Two leaf springs of a prosthetic foot, both 38 mm wide, lie together at the front and fork toward the heel. Something soft must cushion that fork and end the heel's travel.

Datum: where the two straight parts of the lower spring's top would meet, x level toward the heel. The upper spring's underside passes 0.3 mm above it and rises at 15 degrees. The lower one's top bends over a 100 mm radius and then falls at 3.9 degrees. Under the upper spring runs a rib 29 mm wide, about 1 mm proud at the datum and gone by x 27.

A steel disc of 20 mm diameter is fixed under the upper spring. Its face is parallel to that spring, with its centre at x 42, 10.7 mm above the lower spring. The heel takes 1200 N at x 63 and swings up about x 17, by 12.5 degrees at most. Up to 2.2 kN can reach the disc. Expect sweat and grit; 800 a year.

This is one piece with two jobs. Its thin tip fills the fork as far as x 6, so the springs close on something soft. A bumper between x 35 and 46 stands 7 mm above the lower spring and leaves roughly 3 to 4 mm to the disc. A light step stays springy, and a hard one goes through the bumper into the disc. A floor 1.3 to 1.5 mm thick joins the two, so one bonding places both.

I injection mould it in polyurethane of 95 Shore A. A softer grade would let the spring travel too far under 2.2 kN. How far this one gives is still to be tested.

The underside copies the lower spring's curve and is the bonded face. At 37.2 mm it is slightly narrower than the springs, whose edges are rounded. The tip has a notch 32.4 mm wide, which clears the 29 mm rib where the fork is too thin for both.

The part in build123d (millimetres):

```python
"""Heel wedge. x runs level toward the heel and z up; the brief's datum lies at x -21, z -10.6.

The toe spring is the upper one, the heel spring the lower one, and the keel is the rib under the upper one.
"""

from functools import cache
from math import cos, radians, sin, tan
from build123d import *

slope = 15
width = 38
tail_x = 40.5
toe_t, forefoot_t, heel_t, spring_edge_r = 4.2, 4.8, 4.5, 0.8
thick_x, thin_x, taper_blend_r = -40, 5, 300  # the toe spring tapers from its forefoot to its root
toe_tip_x, knee_x, knee_r, toe_rise = -142.5, -81, 110, 1.1
keel_t, keel_width, keel_flank, keel_edge_r = 7, 29, 35, 3
keel_front_x, keel_front_r, keel_rear_x, keel_end_x = -70, 80, -50, 5
heel_front_x = -69
arch_x, arch_r, heel_fall = -21, 100, 3.9
heel_level_x = 42
heel_level_r = 200
heel_end_x = 55
wedge_x0, wedge_peak_x, wedge_floor_x, wedge_floor_t = -27, -15, -12, 1.5
bumper_x0, bumper_x1, bumper_h, bumper_r = 14, 25.4, 7, 3.4
notch_x, notch_width, notch_r = -20, 32.4, 3  # room in the wedge's tip for the keel
SLOPE = Rot(0, -slope, 0)


def rounded(*corners):
    """A polygon through (x, y), or (x, y, r) where the corner has a radius."""
    with BuildSketch() as sketch:
        with BuildLine():
            Polyline([c[:2] for c in corners], close=True)
        make_face()
        for x, y, r in (c for c in corners if len(c) == 3):
            fillet(sketch.vertices().sort_by_distance((x, y, 0))[0], r)
    return sketch.sketch


def under_slope(x, depth):
    """The point at x that lies depth below the straight top of the toe spring."""
    return x, x * tan(radians(slope)) - depth / cos(radians(slope))


def toe_line(share):
    """Corners of the toe spring's side view: 0 is its top, 1 its underside."""
    knee = under_slope(knee_x, 0)
    drop = forefoot_t * share
    shift = drop * tan(radians(slope / 2))
    reach = toe_tip_x - 30
    taper = [(*under_slope(thin_x, toe_t), taper_blend_r), (*under_slope(thick_x, forefoot_t), taper_blend_r)] if share else []
    return [under_slope(tail_x + 30, toe_t * share), *taper, (knee_x + shift, knee[1] - drop, knee_r + drop), (reach, knee[1] - drop + (knee_x - reach) * tan(radians(toe_rise)))]


def heel_line(share):
    """Corners of the heel spring's side view, share of the way from its top to its underside."""
    depth = heel_t * share
    crown = under_slope(arch_x + depth * sin(radians(slope - heel_fall) / 2), forefoot_t + depth)
    level = crown[1] - (heel_level_x - crown[0]) * tan(radians(heel_fall))
    return [under_slope(heel_front_x - 30, forefoot_t + depth), (*crown, arch_r - depth), (heel_level_x, level, heel_level_r + depth), (heel_end_x + 30, level)]


def beside(line, z):
    """The side view of all that lies between a spring's line and the level z."""
    return rounded(*line, (line[-1][0], z), (line[0][0], z))


@cache
def keel(end_x=keel_end_x, play=0):
    """The keel, with x along the toe spring's slope and z = 0 at that spring's straight top. Its ends and the tops of its flanks run out inside the toe spring."""
    turn, run_out, inside = radians(28), 22, -toe_t / 2
    corner = keel_front_x - keel_front_r * tan(turn / 2)
    line = [(end_x + 5, 5 * (keel_t - toe_t) / (end_x - keel_rear_x) - toe_t), (keel_rear_x, -keel_t, taper_blend_r), (corner, -keel_t, keel_front_r),
            (corner - run_out, run_out * tan(turn) - keel_t)]
    with BuildPart() as rib:
        extrude(Plane.XZ * rounded(*line, (knee_x, inside), (line[0][0], inside)), width / 2 - 1, both=True)
        for side in (-1, 1):
            flank = Plane.XZ.offset(-side * (keel_width / 2 + play)) * beside(line, -width)
            extrude(flank, keel_t, (0, side * cos(radians(keel_flank)), sin(radians(keel_flank))), both=True, mode=Mode.SUBTRACT)
        fillet([e for e in rib.edges() if abs(abs(e.center().Y) - keel_width / 2 - play) < 1e-3], keel_edge_r)
    return rib.part


def heel_top(x):
    """Height of the heel spring's top behind its arch."""
    return heel_line(0)[1][1] - (x - arch_x) * tan(radians(heel_fall))


wedge_width = width - spring_edge_r


@cache
def make_heel_wedge():
    bumper_z, low = heel_top(bumper_x1) + bumper_h, heel_top(bumper_x1) - 2
    with BuildPart() as wedge:
        section = rounded((wedge_x0, low), (bumper_x1 + 0.1, low), (bumper_x1 - 0.6, bumper_z, bumper_r + 0.6), (bumper_x0 + 3, bumper_z, bumper_r),
                          (bumper_x0, heel_top(bumper_x0) + wedge_floor_t, 1), (wedge_floor_x, heel_top(wedge_floor_x) + wedge_floor_t - 0.3, 1),
                          under_slope(wedge_peak_x, toe_t), under_slope(wedge_x0, toe_t))
        extrude(Plane.XZ * section, wedge_width / 2, both=True)
        extrude(Plane.XZ * beside(heel_line(0), -width), width, both=True, mode=Mode.SUBTRACT)
        extrude(Plane.XZ * beside(toe_line(1), width), width, both=True, mode=Mode.SUBTRACT)
        with Locations(SLOPE):
            add(keel(), mode=Mode.SUBTRACT)
        with BuildSketch(), Locations((notch_x, 0)):
            RectangleRounded(width, notch_width, notch_r, align=(Align.MAX, Align.CENTER))
        extrude(amount=width, both=True, mode=Mode.SUBTRACT)
    return wedge.part


result = make_heel_wedge()
```
